- One of two small wheels that set how deep a robot's brush roller presses into the floor.
- The roller head swings on a pivot. The roller's axis is 95 mm behind that pivot, this wheel's axis 156 mm.
- With the bristles just touching, this axis stands 16.5 mm above the floor. The wheel must take the load once they have bent about 1 mm.
- Axle: a fixed stainless sleeve, 7 mm across and 4.3 mm long, from the face of a steel ear. A screw head, 9 mm across and 4 mm high, closes its free end.
- A fixed strip stands 19.6 mm ahead of the axis. Width available: 10 mm from the ear.
- About 6 N on each wheel, at 0.8 m/s, in dust and without oil.
- Needed: 4,000 a year.

The lever sets the diameter. When the roller sinks 1 mm, this axis sinks 156 / 95 = 1.6 mm, to 14.9 mm. The wheel's radius is therefore 15 mm.

It runs dry on stainless steel, so it is moulded in acetal, which needs no bearing or grease. At 0.8 m/s it makes 8.5 turns a second. The bore rubs at 0.19 m/s under 6 / (7 × 3.9) = 0.22 MPa: an easy duty for acetal.

The bore is 7.2 mm. The hub is 3.9 mm long on the 4.3 mm sleeve, which leaves 0.2 mm at each end, so tightening the screw cannot pinch it.

The tread is 8 mm wide to spare soft floors. A dish in the free side takes the screw's head, which ends almost flush. The dish also leaves a 3 mm web and rim, even walls that mould without sinking. The tread tapers by 0.15 mm for release, with a rounded outer edge.

The model, in CadQuery:

```python
"""Gauge wheel. z = 0 is the face of its ear; the screw's head lies in its dish"""

import cadquery as cq

PIVOT_D = 7
PIVOT_L = 4.3
GAUGE_D = 30
GAUGE_W = 8
GAUGE_PLAY = 0.2

r, bore, z = GAUGE_D / 2, PIVOT_D / 2 + 0.1, GAUGE_PLAY
wheel = (
    cq.Workplane("XZ")
    .polyline(
        [
            (bore, z),
            (r, z),
            (r - 0.15, z + GAUGE_W),
            (r - 3, z + GAUGE_W),
            (r - 3.1, z + 3),
            (6.1, z + 3),
            (6, PIVOT_L - z),
            (bore + 0.04, PIVOT_L - z),
        ]
    )
    .close()
    .revolve(360, (0, 0), (0, 1))
)
# the foot of the rim, inside
wheel = wheel.edges(cq.selectors.RadiusNthSelector(4)).fillet(1)
# the rim's outer top edge
wheel = wheel.edges(cq.selectors.RadiusNthSelector(-2)).fillet(1.5)

result = wheel
```
